The handle of a pool robot doubles as a float. In the head of each arm there is a hollow; fill it so that it lifts 1.2 N or more. 40,000 a year.

Sizes in mm from the handle's pivot axis, z along the arm, y outward from the robot's middle, x across the head. The hollow is about 85 wide at z 199, narrows to some 58 at z 226, close under its roof, and to 57 at z 172, and is free from y 104 to about 155; only below z 170 does its inner wall slope further out, to about y 106 at z 167. Two round screw wells cross it along y at x ±32.5, z 203; they are 10.4 thick at y 112 and slightly thicker further out. A 3 mm lead for a light comes from the grip at y 92, z 202, runs down the inner wall in the middle of the head, past y 104, z 168, then passes outward at z 160; it must not be squeezed.

The piece is put in by hand before the head is screwed shut. It must stay put without glue, and may see 3 m of water, for the head isn't tight.

Water gets into the head, so the lift must come from closed cells and not from trapped air. A foam block, 45 mm thick and 72 mm wide at most, has about 0.15 litre and lifts some 1.4 N.

The screw wells hold it. Two 9.8 mm round notches in its flanks take the 10.4 mm wells, so the foam is pinched between them and can't rattle or slide while the head is closed. The notches break through the edge, which lets the block give way as it is pushed on.

Its outline follows the head, with rounded corners, and its foot ends at z 166. That leaves more than 4 mm above the lead where it runs at z 160. Further in, the lead comes down just where the block has its inner lower edge. Left square, that edge would give it no room at all, for it would run about 1 mm into the wall itself. So it is bevelled right across, from z 178 on the inner face to y 111 on the foot; this leaves almost 5 mm between foam and wall for the 3 mm lead, and costs less than 0.02 N of lift.

It is foamed to shape in a shut mould that parts at the wide face, with 1° of draft. The skin left by the mould resists handling better than cut foam.

The part in CadQuery (millimetres):

```python
"""Float. Closed-cell foam, pressed between the arm cover's two screw wells.."""

import cadquery as cq

DRAFT = 1  # degrees, on walls
WELL = 7.4
HEAD_SCREW = (32.5, 203)
FLOAT_Y = (104, 149)

half = [(25, 226), (36, 203), (36, 192), (27, 174), (15, 166)]
corners = half + [(-x, z) for x, z in reversed(half)]

profile = (
    cq.Sketch()
    .polygon(corners + corners[:1])
    .vertices(">>Y[2]").fillet(6).reset()
    .vertices(">>Y[1]").fillet(20).reset()
    .vertices(">Y").fillet(4).reset()
    .vertices("<Y").fillet(5).reset()
)

block = (
    cq.Workplane("XZ", origin=(0, FLOAT_Y[1], 0))
    .placeSketch(profile)
    .extrude(FLOAT_Y[1] - FLOAT_Y[0], taper=DRAFT)
)

wells = (
    cq.Workplane("XZ", origin=(0, FLOAT_Y[1] + 1, 0))
    .pushPoints([(s * HEAD_SCREW[0], HEAD_SCREW[1]) for s in (-1, 1)])
    .circle((WELL + 2.4) / 2)
    .extrude(FLOAT_Y[1] - FLOAT_Y[0] + 2)
)

# The inner lower edge is bevelled, to leave room for the light's lead
bevel = (
    cq.Workplane("YZ")
    .polyline([(FLOAT_Y[0] - 1, 179.6), (FLOAT_Y[0] - 1, 165), (FLOAT_Y[0] + 8, 165)])
    .close()
    .extrude(40, both=True)
)

result = block.cut(wells).cut(bevel)
```
